The first arm of a hanging robot links shoulder and elbow and houses the elbow's belt and wiring. 300 a year, indoors.

Datum: shoulder axis at the neck's lower face; x toward the elbow.
- Neck: spigot 54 x 3 mm, eight M5 threads on 67 mm, 4 mm dowel at x 33.5; cables down the middle.
- Elbow reducer, from below, with a 9 mm ring between: seat at x 275, 63 mm down, parallel to the neck's face; 74 mm pilot, twelve M3 on 84 mm.
- Elbow motor on top at x 205; mounting screws M4 at ±37 x ±30 mm. Its 55 mm pulley drops in from above; the belt runs 13 to 27 mm down.
- Belt guard inside: 62 mm wide, 47 high, 4.4 mm cables on both sides, rising at the elbow.
- A hood sweeps past 69.5 mm below the datum.
- Elbow load: 130 N and 22 N m tilting. Shoulder torque: 137 N m peak.
- The neck's screws must be reachable from below.
- 8 mm pins that set shoulder and elbow to zero are guided by top and floor at x -70 and 142.
- Also fixed here, with M3: the arm's own hood on top, at x 152.5, 235.5 and 318.5, y ±43.5; the guard, at x 183 and 227, y ±18; a cap on each end, at y ±48, 8 and 55 mm down. With M4, on top: a cable deck at x 309, y ±20, and earth wires at x 309, y ±7. An M8 lamp sits in the floor at x -56, y -22.5.

A closed box section suits an arm that is bent and twisted, and it hides belt and cables. I extrude it in 6063-T6: 112 mm wide, 63 mm high, 7 mm top and floor, with bowed sides. The hollow is 79 mm wide at its narrowest, against about 71 mm for guard and cables. The 412 mm length runs from 78 mm behind the shoulder to 59 mm past the elbow.

Extruded faces aren't flat enough for joints, so each flat is extruded with 1 mm of stock, 96 mm wide, and both are milled down to the 63 mm. A 54 mm bore, 4 mm deep, takes the neck's spigot, and a 74 mm bore in the floor takes the reducer.

The top is opened for the motor's pulley (64 x 58 mm) and round the elbow for cables (50 x 77 mm). Beside the latter, about 12 mm of top remains each side, stressed to only a few MPa.

A 54 mm hand hole and 10 mm holes in the floor give access to the neck's screws. The hatch cover lies in a 3 mm recess, clear of the sweeping hood.

CAD program (CadQuery, mm):

```python
"""Inner arm. z = 0 is its underside, 63 mm below the brief's datum; x = y = 0 is the shoulder axis."""

import cadquery as cq
from math import cos, pi, radians, sin, sqrt

UP, DOWN = 1, -1
PITCH = {3: 0.5, 4: 0.7}
CLEAR = {5: 5.5}
FIT = 0.02  # play of a spigot in its H7 bore
LEAD_IN = 0.5


def circle(pcd, count, start=0, x=0):
    turns = [radians(start + 360 * k / count) for k in range(count)]
    return [(x + pcd / 2 * cos(t), pcd / 2 * sin(t)) for t in turns]


def corners(dx, dy, x=0):
    return [(x - dx, -dy), (x + dx, -dy), (x + dx, dy), (x - dx, dy)]


def tap_drill_depth(d, depth):
    return depth + 2 * PITCH[d]


def moved(points, x):
    return [(x + u, v) for u, v in points]


ELBOW_PCD, ELBOW_PILOT = 84, 74
RACE_SCREWS = 12
JOINT_STAGE = (5, 32, 32, 300)  # belt pitch, driver, driven, length


def centres(pitch, driver, driven, length):
    small, large = (teeth * pitch / pi for teeth in (driver, driven))
    free = length - pi * (small + large) / 2
    return round((free + sqrt(free**2 - 2 * (large - small) ** 2)) / 4, 1)


LINK = 275
ARM_W, ARM_H, ARM_BOW, ARM_EDGE = 112, 63, 90, 2.5
ARM_WALL = 7
INNER_ENDS = (-78, 334)
ELBOW_MOTOR_X = LINK - centres(*JOINT_STAGE)
JOINT_PIN_D, SHOULDER_PIN_X, ELBOW_PIN_X = 8, -70, -133
PIN_GUIDES = [(SHOULDER_PIN_X, 0), (LINK + ELBOW_PIN_X, 0)]
PANEL_PLAY = 0.4
SPIGOT_D = 54
SPIGOT_SEAT = 4
FOOT_PCD = 67
DOWEL_D = 4
DOWEL_OUT = 4
FOOT_SCREWS, FOOT_DOWEL = circle(FOOT_PCD, 8, 22.5), circle(FOOT_PCD, 1)
ELBOW_PLATE_SLOTS = corners(37, 30, ELBOW_MOTOR_X)
GROMMET_HOLE = 30
TRAY_SCREWS = corners(22, 18, ELBOW_MOTOR_X)
DECK_FEET = [(34, -20), (34, 20)]
ELBOW_HOOD_X = 235.5
LONG_SCREWS = [(x, y) for x in (-83, 0, 83) for y in (-43.5, 43.5)]
PORTS, PORT_THREAD = corners(48, 23.5), 8
ARM_ROOM, ARM_ROOM_R = [(39.5, ARM_H / 2 - ARM_WALL), (39.5, 18.5), (45, 18.5), (50, 13)], 2  # a quarter of the hollow
COVER_LENGTH, COVER_SCREWS = 88, corners(37, 35)
COVER_W, COVER_T, COVER_R, COVER_PLAY, HATCH_D = 84, 3, 7, 0.3, 54
LAMP_AT = (-56, -22.5)
LAMP_THREAD = 8
ELBOW_HOLE = 58
MOTOR_WINDOW, CABLE_WINDOW = (64, 58, 5.5, ELBOW_MOTOR_X, 0), (50, 77, 5.5, LINK, 0)
LANE_WINDOWS = [(24, 12, 5.5, LINK + 21, way * 32.5) for way in (-1, 1)]
INNER_EARTHS = [(309, -7), (309, 7)]

ELBOW_SCREWS = circle(ELBOW_PCD, RACE_SCREWS, x=LINK)
# kind, d, points, z, way, depth, blind
INNER_ABOVE = [
    ("drill", CLEAR[5], FOOT_SCREWS, ARM_H, UP, ARM_WALL, False),
    ("ream", DOWEL_D + FIT, FOOT_DOWEL, ARM_H, UP, DOWEL_OUT + 0.3, True),
    ("tap", 3, moved(LONG_SCREWS, ELBOW_HOOD_X), ARM_H, UP, 8, True),
    ("tap", 4, ELBOW_PLATE_SLOTS + moved(DECK_FEET, LINK) + INNER_EARTHS, ARM_H, UP, ARM_WALL, False),
    ("ream", JOINT_PIN_D, PIN_GUIDES, ARM_H, UP, ARM_H, False),
]
INNER_BELOW = [
    ("drill", 10, FOOT_SCREWS, COVER_T, DOWN, ARM_WALL - COVER_T, False),
    ("tap", 3, COVER_SCREWS, COVER_T, DOWN, ARM_WALL - COVER_T, False),
    ("tap", 3, [p for p in ELBOW_SCREWS if abs(p[1]) < ARM_ROOM[0][0]] + TRAY_SCREWS, 0, DOWN, ARM_WALL, False),
    ("tap", 3, [p for p in ELBOW_SCREWS if abs(p[1]) > ARM_ROOM[0][0]], 0, DOWN, 8, True),
    ("drill", LAMP_THREAD + PANEL_PLAY, [LAMP_AT], 0, DOWN, ARM_WALL, False),
]
INNER_SEATS = [(0, SPIGOT_D, ARM_H, UP, SPIGOT_SEAT), (LINK, ELBOW_PILOT, 0, DOWN, ARM_WALL)]
INNER_WINDOWS = [(0, GROMMET_HOLE), (LINK, ELBOW_HOLE)]


def pins(points, d, z, way, depth):
    """Cylinders that reach into the arm from a face at z that looks up or down."""
    return cq.Workplane("XY", origin=(0, 0, z)).pushPoints(points).circle(d / 2).extrude(-way * depth)


def rounded_window(z, depth, length, width, radius, x, y):
    return (
        cq.Workplane("XY", origin=(x, y, z))
        .rect(length, width)
        .extrude(depth)
        .edges("|Z")
        .fillet(radius)
    )


def arm_beam(start, end):
    high = ARM_H / 2
    wide = ARM_W / 2 - ARM_BOW + sqrt(ARM_BOW**2 - high**2)
    beam = (
        cq.Workplane("YZ", origin=(start, 0, high))
        .moveTo(-wide, -high)
        .lineTo(wide, -high)
        .threePointArc((ARM_W / 2, 0), (wide, high))
        .lineTo(-wide, high)
        .threePointArc((-ARM_W / 2, 0), (-wide, -high))
        .close()
        .extrude(end - start)
        .edges("|X")
        .fillet(ARM_EDGE)
    )
    half = ARM_ROOM + [(y, -z) for y, z in ARM_ROOM[::-1]]
    room = (
        cq.Workplane("YZ", origin=(start, 0, high))
        .polyline(half + [(-y, -z) for y, z in half])
        .close()
        .extrude(end - start)
        .edges("|X")
        .fillet(ARM_ROOM_R)
    )
    return beam.cut(room)


part = arm_beam(*INNER_ENDS)

for x, way in zip(INNER_ENDS, (-1, 1)):
    for d, depth in ((3, PORT_THREAD), (3 - PITCH[3], PORT_THREAD + 3 * PITCH[3])):
        ports = cq.Workplane("YZ", origin=(x, 0, ARM_H / 2)).pushPoints(PORTS).circle(d / 2).extrude(-way * depth)
        part = part.cut(ports)

part = part.cut(
    rounded_window(0, COVER_T, COVER_LENGTH + 2 * COVER_PLAY, COVER_W + 2 * COVER_PLAY, COVER_R, 0, 0)
)
part = part.cut(pins([(0, 0)], HATCH_D, 0, DOWN, ARM_WALL))

for x, d in INNER_WINDOWS:
    part = part.cut(pins([(x, 0)], d, ARM_H, UP, ARM_WALL))

# A bored seat with its lead-in.
for x, d, z, way, depth in INNER_SEATS:
    lead_in = cq.Solid.makeCone(d / 2 + LEAD_IN, d / 2, LEAD_IN, cq.Vector(x, 0, z), cq.Vector(0, 0, -way))
    part = part.cut(pins([(x, 0)], d, z, way, depth)).cut(cq.Workplane(obj=lead_in))

for kind, d, points, z, way, depth, blind in INNER_ABOVE + INNER_BELOW:
    part = part.cut(pins(points, d, z, way, depth))
    if kind == "tap" and blind:
        part = part.cut(pins(points, d - PITCH[d], z, way, tap_drill_depth(d, depth)))

for window in (MOTOR_WINDOW, CABLE_WINDOW, *LANE_WINDOWS):
    part = part.cut(rounded_window(ARM_H, -ARM_WALL - ARM_ROOM_R, *window))

result = part
```
